A child's fingertip has to work a small switch deep inside a toy's head, through a piece that can't fall out, 200,000 a year. Take as datum the inner end of the guide in the head's rear shell: outward from it runs a 5.8 mm bore that widens slightly and opens in a finger dish 7.9 mm away, and inward, 5.5 mm away on the same axis, is the tip of the switch's 3.5 mm knob, which clicks within 0.25 mm of travel. The switch must never be held down by the scatter of the mouldings, and the shell should take the blow if the toy lands on its head.

One ABS moulding reaches from fingertip to switch. A 7 mm flange, 1.1 mm thick, rests against the inner end of the guide, so the button goes in from inside and can't come out.

Its foot ends 5.1 mm inside the datum, 0.4 mm short of the knob. That idle stroke takes up the tolerances of shell, board and switch, and makes the full stroke 0.65 mm. The top stands 8.6 mm out, 0.7 mm above the floor of the dish: enough to find, and to press through the full stroke. Its edge is rounded by 2.5 mm. In a fall on that spot this edge can still touch first, but the shell lands when the button has been driven in by an estimated 0.4 mm, within the stroke. With a top at 8.9 mm and an edge rounded by 1.6 mm, the shell would land only after about 1.2 mm, and the switch and its board would take the blow over the last 0.55 mm.

The stem tapers from about 5.4 mm at the flange to 5.25 mm, which leaves it free in the bore. A 2.2 mm hole from below keeps the walls at about 1 to 1.6 mm and prevents sink in the visible top. The remaining 4.5 mm ring at the foot still covers the edge of the knob.

The part in FreeCAD (millimetres):

```python
"""Button. Origin on the flange's outer face."""

import math
import FreeCAD as App
import Part
from FreeCAD import Vector

BUTTON_D = 5.4
BUTTON_TOP, BUTTON_ROUND = 19.1, 2.5  # so low and round that in a fall the shell lands before the stroke ends
BUTTON_SEAT, BUTTON_FLANGE, BUTTON_PLAY = 10.5, (7, 1.1), 0.4  # idle stroke, so that no stack of tolerances holds the switch down
BOARD_Z = 8
SWITCH_H = 13


def post(at, d, z0, z1, draft):
    """A round boss or core pin: d across at its tip z0, and wider by the draft toward its root z1."""
    grow = abs(z1 - z0) * math.tan(math.radians(draft))
    return Part.makeCone(d / 2, d / 2 + grow, abs(z1 - z0), Vector(*at, z0), Vector(0, 0, z1 - z0))


def turned(points):
    """A solid of revolution from (radius, place along the axis) points, about Z."""
    outline = [Vector(x, 0, z) for x, z in points]
    face = Part.Face(Part.makePolygon(outline + outline[:1]))
    return face.revolve(Vector(0, 0, 0), Vector(0, 0, 1), 360)


BUTTON_FOOT = SWITCH_H - BOARD_Z + BUTTON_PLAY

r, (flange, thick), foot, top = BUTTON_D / 2, BUTTON_FLANGE, BUTTON_FOOT - BUTTON_SEAT, BUTTON_TOP - BUTTON_SEAT
button = post((0, 0), BUTTON_D - 0.15, top, 0, 0.6)
button = button.makeFillet(BUTTON_ROUND, [e for e in button.Edges if e.CenterOfMass.z > top - 0.001])
button = button.fuse(turned([(0, 0), (flange / 2 - 0.02, 0), (flange / 2, -thick), (r - 0.3, -thick), (r - 0.45, foot), (0, foot)])).removeSplitter()
button = button.cut(post((0, 0), 2.2, top - 1.6, foot - 1, 0.6))

result = button
Part.show(result)
```
